This is the outer corner piece of a twelve-sided puzzle, the one that fingers push on most. Measure from the puzzle's middle, with z out through the corner. Its three outer faces are planes 46 mm from the middle, with normals 37.38° from z. Three cut planes through the middle, 10.81° from z, part it from its neighbours, and there should be 0.2 mm between pieces. Sliders pass underneath, out to radius 42.

It mounts on a base with a three-sided peg on the z axis. The peg's flats face the cuts. They are 2.1 mm from the axis at z = 36.2 and taper 0.5° a side to a flat top at z = 47.5. Its corners are rounded 0.8. A bore runs up through the peg and opens in the middle of that top, 1.9 mm wide.

The piece must hold against 90 N along z. It has to be see-through red and free of sink marks. Yearly need: 200,000, moulded without slides.

Left solid, this corner would sink at its faces, so it is cored from below to a 2 mm wall under them. The skirt stops at z = 43, clear of the sliders. If its outside followed the cuts, it would thicken upward until its three corners were 3.9 mm thick near the widest line, about twice the wall under the faces, and would sink there. So the skirt's outside is set back below a 2 mm lip, which is the wall under the faces run on out to the cuts. The skirt's corners are rounded 2 mm. It still leans outward by 0.5° as it rises, or it would need slides. The skirt grows from 1 mm at its lower edge to 1.2 mm under the lip, corners too. That is 0.6 of the wall under the faces, as much as a rib there should have.

A three-sided socket hangs from the tip, with a wall of about 1 mm at its lower end. It fits the peg with 0.1 mm all round. The flats stop the cap from turning. Above the peg the socket's own three-sided outline runs on up to the wall under the faces, to keep the plastic thin. A round 3 mm bore there would leave 1.8 mm at the tube's flats and 3.1 mm at its corners, which would sink as well. With its draft the tube is about 1.1 mm thick where it meets that wall, within the same 1.2 mm. To set the height, each flat has a rib 0.8 mm high, from z = 47.5 up to that wall. Its draft widens it from 0.5 to 0.6 mm, about half the tube's wall. The ribs land on the peg's top; the cement carries the push of fingers.

I cement the joint. It is 18 mm round and 4.5 mm deep, so 90 N gives 90 / 81 = 1.1 MPa.

The material is clear red PC, injection moulded. The mould parts at the widest line, where 0.2 mm is taken off to keep a gate scar off the neighbour. The skirt's inner walls have 1° of draft. Outer edges are rounded 0.7 mm.

CAD program (CadQuery, mm):

```python
"""Corner cap."""

from math import atan, cos, degrees, radians, sqrt, tan
import cadquery as cq

FACE = 46  # middle to face
NEXT_FACE = degrees(atan(2))
CROSSING = NEXT_FACE / 2  # from a face's axis to an edge's midpoint, where two cuts cross
CUT = 90 - NEXT_FACE  # from a face's axis to a cut
CORNER = degrees(atan(tan(radians(CROSSING)) / cos(radians(36))))
CORNER_LEAN = CORNER - CUT
PLAY, FIT = 0.2, 0.1  # running gap; gap at cemented seats
DRAFT = 0.5
CORE_DRAFT = 1
ROOM = 62  # reaches past every piece
REBATE = 36.2
EDGE_ROUND = 0.7
WALL = 2
THIN_WALL = 1.2
THIN_EDGE = 1  # lower ends of the skirt and the socket, which draft thickens upward to at most THIN_WALL
SEAM_LAND = 0.2  # taken off a cap's widest line, so that the gate's scar stays clear of its neighbour
CORNER_SKIRT = 43
PEG, PEG_ROUND, PEG_TOP = 2.1, 0.8, 47.5  # a corner's three-sided peg, from its axis to a flat
RIB, RIB_HEIGHT, RIB_ROUND = 0.5, 0.8, 0.1  # on the socket's flats, landing on the peg's top


def polygon(to_flat, corner=0):
    """A regular three-sided outline with a flat toward +y."""
    half = sqrt(3) * to_flat
    outline = cq.Sketch().polygon([(0, -2 * to_flat), (half, to_flat), (-half, to_flat), (0, -2 * to_flat)])
    if corner:
        outline = outline.vertices().fillet(corner).reset()
    return outline


def prism(outline, start, end, lean=DRAFT):
    """An outline extruded from one height to another, narrowing as it goes."""
    return cq.Workplane("XY", origin=(0, 0, start)).placeSketch(outline).extrude(end - start, taper=lean)


def trim(body, tilt, reach):
    """Cut a body by three planes around the axis, reach from the middle, their normals tilted from +z."""
    beyond = (
        cq.Workplane("XY")
        .box(4 * ROOM, 4 * ROOM, 2 * ROOM, centered=(True, True, False))
        .translate((0, 0, reach))
        .rotate((0, 0, 0), (1, 0, 0), -tilt)
    )
    for turn in (0, 120, 240):
        body = body.cut(beyond.rotate((0, 0, 0), (0, 0, 1), turn))
    return body


def sector(lean, inset, skirt, top=ROOM):
    """The room between a corner's cuts, set back from them by inset."""
    room = cq.Workplane("XY", origin=(0, 0, skirt)).box(ROOM, ROOM, top - skirt, centered=(True, True, False))
    return trim(room, 90 + lean, -inset)


def under_faces(depth):
    """What lies deeper than depth under a corner's three faces."""
    return trim(cq.Workplane("XY").box(ROOM, ROOM, 2 * ROOM), CORNER, FACE - depth)


def inside_skirt(lean, skirt, top):
    return prism(polygon(skirt * tan(radians(lean)) - PLAY / 2 - THIN_WALL, WALL / 2), skirt, top, CORE_DRAFT)


def outside_skirt(lean, skirt, top):
    """All that a skirt's outside encloses, widening as it rises."""
    to_flat = skirt * tan(radians(lean)) - PLAY / 2 - THIN_WALL + THIN_EDGE
    return prism(polygon(to_flat, WALL / 2 + THIN_EDGE), skirt, top, -DRAFT)


def socket():
    """Room for the peg, run on past its top, where a rib on each flat lands on it."""
    room = prism(polygon(PEG + FIT, PEG_ROUND + FIT), REBATE, ROOM)
    outline = cq.Sketch().rect(RIB, 2 * PEG).vertices().fillet(RIB_ROUND).reset()
    rib = prism(outline, PEG_TOP, ROOM, -DRAFT).translate((0, 2 * PEG - RIB_HEIGHT, 0))
    for turn in (0, 120, 240):
        room = room.cut(rib.rotate((0, 0, 0), (0, 0, 1), turn))
    return room


# around the skirt, so that only the wall under the faces reaches the cuts, as a lip
set_back = prism(polygon(ROOM), CORNER_SKIRT, ROOM, 0).cut(outside_skirt(CORNER_LEAN, CORNER_SKIRT, ROOM))

# leaves a thin skirt, and a socket for the base's peg hanging from the tip
hollow = (
    inside_skirt(CORNER_LEAN, CORNER_SKIRT, ROOM)
    .cut(prism(polygon(PEG + THIN_EDGE, PEG_ROUND + THIN_EDGE), CORNER_SKIRT, ROOM, -DRAFT))
    .union(socket())
    .union(set_back)
    .intersect(under_faces(WALL))
)

cap = (
    sector(CORNER_LEAN, PLAY / 2, CORNER_SKIRT)
    .intersect(under_faces(0))
    .edges("not <Z")
    .fillet(EDGE_ROUND)
)
widest = cap.val().BoundingBox().ymax
cap = cap.intersect(prism(polygon(widest - SEAM_LAND), 0, ROOM, 0)).cut(hollow)

result = cap
```
